- Job: stiffen the rear wall of a rover's stern tube, from inside, where the pin of the stern linkage is bolted on.
- Tube: aluminium, 5 mm walls, 190 mm high inside. Datum: the inside floor, on the rover's midline.
- Pin: an 8 mm flange outside the wall, held by four M8 × 25 screws from outside at x = ±20, 125 and 165 mm above the floor.
- Load: up to 4 kN, up or down, 60 mm behind the wall.
- Two M5 screws can come up through the floor at x = ±25, their axes 6 mm from the wall.
- Electronics stand against the same wall from x = ±55 outward.
- A lid screw comes 1 mm through the tube's roof at x = 0, its axis 9 mm from the wall.
- With the pin taken off, the piece must stay where it is.
- Four a year.

4 kN at 60 mm is a couple of 240 N m on a thin wall. The wall passes it to the tube's floor and roof, with up to 183 N m in the part below the pin. A 90 mm strip of the 5 mm wall, less two screw holes, would see about 610 MPa. The same width of 12 mm plate sees about 100.

So the plate stands nearly the full height, 188 of 190 mm, which leaves 1 mm under the lid screw, and reaches close to both corners. It is 90 mm wide, clear of the electronics.

Twelve millimetres also matches the screws: 25 less the flange and the wall leaves 12 mm of thread, so the plate serves as the nut. Two M5 threads in its lower edge hold it upright when the pin is off. Their screws must stay in with the pin on, too: a downward load pushes the plate's foot away from the wall with up to 1.3 kN, and only they hold it, at about 45 MPa in shear. Without them the wall below the pin would bend alone. It is laser-cut from 7075-T6 and tapped through its face and into its foot.

The part in FreeCAD (millimetres):

```python
"""Post doubler. It stands on y = 0, the floor of the stern member."""

import FreeCAD as App
import Part
from FreeCAD import Vector

PITCH = {3: 0.5, 4: 0.7, 5: 0.8, 6: 1, 8: 1.25, 10: 1.5, 12: 1.75}
TAP_DRILL = {3: 2.5, 4: 3.3, 5: 4.2, 6: 5, 8: 6.8, 10: 8.5, 12: 10.2}
BELLY_Z = 280
WALL = 5
HATCH_SCREWS = (50, 70)
POST_DOUBLER = (90, 188, 12)
BEAM_Z = 430
POST_BOLTS = 40


def grid(dx, dy):
    return [(x * dx / 2, y * dy / 2) for x in ((-1, 1) if dx else (0,)) for y in ((-1, 1) if dy else (0,))]


def drill(shape, point, way, diameter, depth):
    """A hole in shape from point along way."""
    return shape.cut(Part.makeCylinder(diameter / 2, depth, point, way))


def tap(shape, point, way, size, depth):
    """A blind metric thread in shape from point along way, drilled three pitches deeper."""
    shape = drill(shape, point, way, size, depth)
    return drill(shape, point, way, TAP_DRILL[size], depth + 3 * PITCH[size])


POST_THREADS = [(x, BEAM_Z - BELLY_Z - WALL + y) for x, y in grid(POST_BOLTS, POST_BOLTS)]
POST_DOUBLER_FEET = [Vector(x, 0, 0) for x, _ in grid(HATCH_SCREWS[0], 0)]

wide, high, thick = POST_DOUBLER
doubler = Part.makeBox(wide, high, thick, Vector(-wide / 2, 0, -thick / 2))
doubler = doubler.makeFillet(4, [e for e in doubler.Edges if e.BoundBox.ZLength > thick / 2])
for x, y in POST_THREADS:
    doubler = drill(doubler, Vector(x, y, -thick / 2), Vector(0, 0, 1), 8, thick)  # M8
for point in POST_DOUBLER_FEET:
    doubler = tap(doubler, point, Vector(0, 1, 0), 5, 13)

result = doubler
Part.show(result)
```
